Users of a vacuum pump turn a knob by 90° to let in about 15 l/min of room air; this body carries the knob and must stop gas from flowing back out. From the pump's sealing face (z=0), an M20×1 hole goes 10 mm deep, with a 6 mm duct in the middle of its floor, and a 20×1.5 mm O-ring seals the face. The knob's underside turns at z=11 on a 6 mm bore 3 mm long, kept by an M3 screw and washer; its air slot passes at 6.5 mm radius, where a 2.5×1.5 mm O-ring seals the port, and a 2.5 mm stop pin stands 2 mm high at 9 mm radius on the opposite side. A 4 mm ball and a 3.7 mm wide spring, which stands on the hole's floor, form the check valve; we build 400 a year.

Thread, sealing faces and the knob's journal share one axis, so the body is turned from 6061 bar; the 27 mm hexagon and the off-centre holes are milled.

The ball's 5 mm chamber lies 5.5 mm off centre, which puts the spring on solid floor beside the duct. The stud is 7 mm long in the 10 mm hole, and air crosses to the duct through the remaining 3 mm.

The ball seats on the edge of a 2 mm hole. Into vacuum this passes about 3.1 mm² × 0.2 l/s per mm² = 0.6 l/s, or 38 l/min; the step to the port narrows it, so the 15 needed are to be tested.

The air way steps outward by 1 mm to the port. At 5.5 mm radius the port's O-ring recess would cut into the journal; at 6.5 mm the ball's chamber would leave only 0.3 mm to the thread's root.

The journal is 3.05 mm high, so the screw tightens on it and leaves the knob 0.05 mm of play. The 1.1 mm deep recess squeezes the port's O-ring by about a quarter.

CAD program (OpenSCAD, mm):

```openscad
// Ballast body.

$fn = 96;
eps = 0.01;

RELIEF = 2;
BALLAST_H = 11;
BALLAST_THREAD = 20;
BALLAST_STUD = 7;
BALLAST_DEPTH = 10;
BALLAST_PORT = [6.5, 0];
BALLAST_PIN = [-9, 0];

BALL_SEAT = 4;
BALLAST_HEX = [27, 6];  // across flats, height
KNOB_JOURNAL_TOP = BALLAST_H + 3.05;
STOP_PIN_HOLE = 2.48;

module rod(d, z0, z1, spot = [0, 0]) {
    translate([spot[0], spot[1], z0])
        cylinder(d = d, h = z1 - z0);
}

// Blind thread from the mouth down, drilled three pitches deeper than it is tapped.
module tapped(m, pitch, mouth, end) {
    rod(m, end, mouth + eps);
    rod(m - pitch, end - 3 * pitch, end + eps);
}

// An outside thread pointing down, with a relief at its shoulder and a chamfer at its tip.
module stud(d, pitch, length, relief) {
    root = d / 2 - 0.7 * pitch;
    rotate_extrude()
        polygon([
            [0, eps], [root, eps], [root, -relief], [d / 2, -relief],
            [d / 2, -length + d / 2 - root], [root, -length], [0, -length]
        ]);
}

module hexagon(flats, z0, z1) {
    translate([0, 0, z0])
        cylinder(r = flats / sqrt(3), h = z1 - z0, $fn = 6);
}

// Groove in the face at z = 0 that squeezes an O-ring by a quarter.
module seal_groove(inner_d, cord) {
    wide = max(1.3 * cord, 1.5);
    rotate_extrude()
        translate([inner_d / 2, -eps])
            square([wide, 0.75 * cord + eps]);
}

difference() {
    union() {
        intersection() {
            hexagon(BALLAST_HEX[0], 0, BALLAST_HEX[1]);
            rod(29.5, -eps, BALLAST_HEX[1] + eps);
        }
        rod(26, BALLAST_HEX[1] - eps, BALLAST_H);
        stud(BALLAST_THREAD, 1, BALLAST_STUD, RELIEF);
        rod(5.95, BALLAST_H - eps, KNOB_JOURNAL_TOP);
    }
    seal_groove(BALLAST_THREAD, 1.5);
    tapped(3, 0.5, KNOB_JOURNAL_TOP, BALLAST_H - 4);
    rod(5, -BALLAST_DEPTH, BALL_SEAT, BALLAST_PORT - [1, 0]);  // check valve
    rod(2, BALL_SEAT - eps, BALL_SEAT + 3, BALLAST_PORT - [1, 0]);
    rod(2, BALL_SEAT + 2, BALLAST_H, BALLAST_PORT);
    rod(5.5, BALLAST_H - 1.1, BALLAST_H + eps, BALLAST_PORT);
    rod(STOP_PIN_HOLE, BALLAST_H - 5, BALLAST_H + eps, BALLAST_PIN);
}
```
